Design the lower half of a quadcopter's body, 300 a year, for use in rain. Heights count from the arms' plane, x and y from the centre. There it meets the upper half's edge: a circle of radius 184.9, blended at 30 mm radii into four arm stubs on the diagonals, 64 across up to 228 from the centre, 50 across from 298, ending at 322.9. Each stub takes a 48.8 mm sleeve with four M2.5 screws at 308, one of them underneath and two in the seam. The belly's outside lies at -46; inside, a flat keel reaches 121 along each diagonal and carries a rib there, which takes the legs' push. M3 screws pass at (±53, ±67), (±81, ±67) and (±44, ±30), and a 14 mm grommet sits at (92, -48). Leg tubes cross 2 mm below the belly at x = ±67. Air must pass for a barometer, but not a 1 mm probe. Each arm brings 74 N at 600 from the centre; each of four leg seats pushes up with 147 N.

The skin has to be light and stiff in its own plane, because the arms twist it. I use 5052-O sheet, 0.5 mm thick, drawn in stages with an anneal between them, then trimmed and pierced. H32 would tear: a stub's root turns 64 mm of width into a half round of 100, 57% more, the hollow blends hinder the sheet from flowing in, and H32 this thin stretches by less than 10%. A trial on the tool must show how many stages it takes and how thin the blends become. The annealed skin is strong enough: where the sleeve ends, 302 from the centre, an arm's 74 N x 298 mm on the closed stub's 962 mm³ makes 23 MPa, and 5052-O yields at 65 or more. The seam is the widest level of the body and the stubs, so the half leaves its tool without an undercut.

From the seam the wall turns under on a 32 mm radius and runs into the belly on a 70 mm one. These leave a flat of 123 mm radius, just enough for the keel's 121. The 30 mm blends carry the metal into the stubs without a sharp corner, which would tear in drawing and concentrate stress in flight.

M3 holes are 3.4 mm and those for the stub screws 2.7 mm; the two in the seam are half holes. Six breathers of 0.9 mm stand in a row at x = -66, 8 mm apart. They stop the probe, the rear leg tube shelters them from below, and one drop can't cover them all.

CAD program (CadQuery, mm):

```python
"""Lower shell."""

import math
import cadquery as cq

ARM_ANGLES = (45, 135, 225, 315)
CORNERS = ((1, 1), (-1, 1), (-1, -1), (1, -1))  # signs of x and y, in the order of the arms
SIDES = (1, -1)
M3_CLEAR = 3.4
GLUE = 0.1  # bond line
CROWN_Z = 124
CROWN_R = 210
SHOULDER_R = 50
CHINE_R = 32
BILGE_R = 70
BELLY_Z = -46
SEAM_Z = 52
SEAM_GAP = 1
SHELL_WALL = 0.5
BREATHER_D = 0.9  # evens the pressure in climb and descent; the 1 mm probe of IP43 stays out
BREATHER_X = -66
BREATHER_ROW = (6, 8)  # how many, how far apart: the autopilot's barometer breathes through them, and one drop can't cover them all
PAYLOAD_WAY = (92, -48)  # a blind grommet under the payload's socket, clear of the landing gear, to be pierced for its lead
GROMMET = (14, 10, 18, 1.6)  # hole, bore, flange, its thickness
STUB_ROOT_D = 64
STUB_D = 50
STUB_WAIST = (228, 298)  # where the stub starts and ends to narrow
STUB_END = 323
STUB_BLEND = 30
SPHERE_Z = CROWN_Z - CROWN_R
BODY_R = math.sqrt((CROWN_R - SHOULDER_R) ** 2 - SPHERE_Z**2) + SHOULDER_R
FLAT_R = BODY_R - CHINE_R - math.sqrt((BILGE_R - CHINE_R) ** 2 - (BELLY_Z + BILGE_R) ** 2)  # the belly's flat
LEDGE_Z = SEAM_Z - SEAM_GAP / 2
TUBE_SCREW_CLEAR = 2.7
STUB_SCREW_Z = -15
LEG_X = 67
SADDLE_Y = LEG_X  # each seat of a saddle stands under a rib
SADDLE_PITCH = 28
BOTTOM_HOLES = (44, 30)  # close beside the ribs


def mirrored(x, y):
    return sorted({(sx * x, sy * y) for sx, sy in CORNERS})


SADDLE_HOLES = [(sx * LEG_X + side * SADDLE_PITCH / 2, sy * SADDLE_Y) for side in SIDES for sx, sy in CORNERS]  # the caps' screws, then the thumb screws
BELLY_HOLES = [*SADDLE_HOLES, *mirrored(*BOTTOM_HOLES)]
BREATHERS = [(BREATHER_X, (k - (BREATHER_ROW[0] - 1) / 2) * BREATHER_ROW[1]) for k in range(BREATHER_ROW[0])]


def stub(wall, past):
    root, tip = STUB_ROOT_D / 2 - wall, STUB_D / 2 - wall
    inner, (wide, narrow), end = BODY_R - 2 * SHOULDER_R, STUB_WAIST, STUB_END - GLUE + past
    return (
        cq.Workplane("XZ")
        .moveTo(wide, -root)
        .lineTo(inner, -root)
        .lineTo(inner, 0)
        .lineTo(end, 0)
        .lineTo(end, -tip)
        .lineTo(narrow, -tip)
        .spline([(narrow, -tip), (wide, -root)], tangents=[(-1, 0), (-1, 0)])
        .close()
        .revolve(360, (0, 0, 0), (1, 0, 0))
    )


def hull(wall=0.0, past=0.0):
    """The shut body up to its ledge, so far inside the skin; the stubs run past their ends."""
    shoulder, chine, bilge = cq.Vector(BODY_R - SHOULDER_R, 0), cq.Vector(BODY_R - CHINE_R, 0), cq.Vector(FLAT_R, BELLY_Z + BILGE_R)
    upper = shoulder + (shoulder - cq.Vector(0, SPHERE_Z)).normalized() * (SHOULDER_R - wall)
    lower = chine + (chine - bilge).normalized() * (CHINE_R - wall)
    ledge, belly = LEDGE_Z - wall, BELLY_Z + wall
    flank = (
        cq.Workplane("XY")
        .moveTo(*under_dome(wall, ledge))
        .radiusArc((upper.x, upper.y), CROWN_R - wall)
        .radiusArc((BODY_R - wall, 0), SHOULDER_R - wall)
        .radiusArc((lower.x, lower.y), CHINE_R - wall)
        .radiusArc((FLAT_R, belly), BILGE_R - wall)
        .wire()
        .val()
    )
    points = [(p.x, p.y) for p in flank.positions([k / 14 for k in range(15)])]
    tangents = [(t.x, t.y) for t in (flank.tangentAt(0), flank.tangentAt(1))]
    body = (
        cq.Workplane("YZ")
        .spline(points, tangents=tangents, scale=False)  # one face, for the stubs to blend into
        .lineTo(0, belly)
        .lineTo(0, ledge)
        .close()
        .revolve(360, (0, 0, 0), (0, 1, 0))
    )
    horn = stub(wall, past)
    for angle in ARM_ANGLES:
        body = body.union(horn.rotate((0, 0, 0), (0, 0, 1), angle))
    roots = body.edges().filter(
        lambda e: e.geomType() == "BSPLINE"
        and math.hypot(e.Center().x, e.Center().y) < BODY_R + 1
        and abs(e.Center().x) > STUB_ROOT_D
    )
    return roots.fillet(STUB_BLEND + wall)


def skin():
    """The monocoque."""
    shell = hull().cut(hull(SHELL_WALL, 1))
    for plane in ("XY", "XZ"):
        drill = (
            cq.Workplane(plane)
            .center(STUB_END + STUB_SCREW_Z, 0)
            .circle(TUBE_SCREW_CLEAR / 2)
            .extrude(STUB_D, both=True)
        )
        for angle in ARM_ANGLES:
            shell = shell.cut(drill.rotate((0, 0, 0), (0, 0, 1), angle))
    return shell


def under_dome(depth, z):
    """The point (radius, height) that lies so deep under the dome's skin."""
    return math.sqrt((CROWN_R - depth) ** 2 - (z - SPHERE_Z) ** 2), z


upper_half = cq.Workplane("XY").box(2 * STUB_END, 2 * STUB_END, STUB_END, centered=(True, True, False))
shell = skin().cut(upper_half)
for places, d in ((BELLY_HOLES, M3_CLEAR), (BREATHERS, BREATHER_D), ([PAYLOAD_WAY], GROMMET[0])):
    shell = shell.cut(
        cq.Workplane("XY", origin=(0, 0, BELLY_Z))
        .pushPoints(places)
        .circle(d / 2)
        .extrude(2 * SHELL_WALL, both=True)
    )

result = shell
```
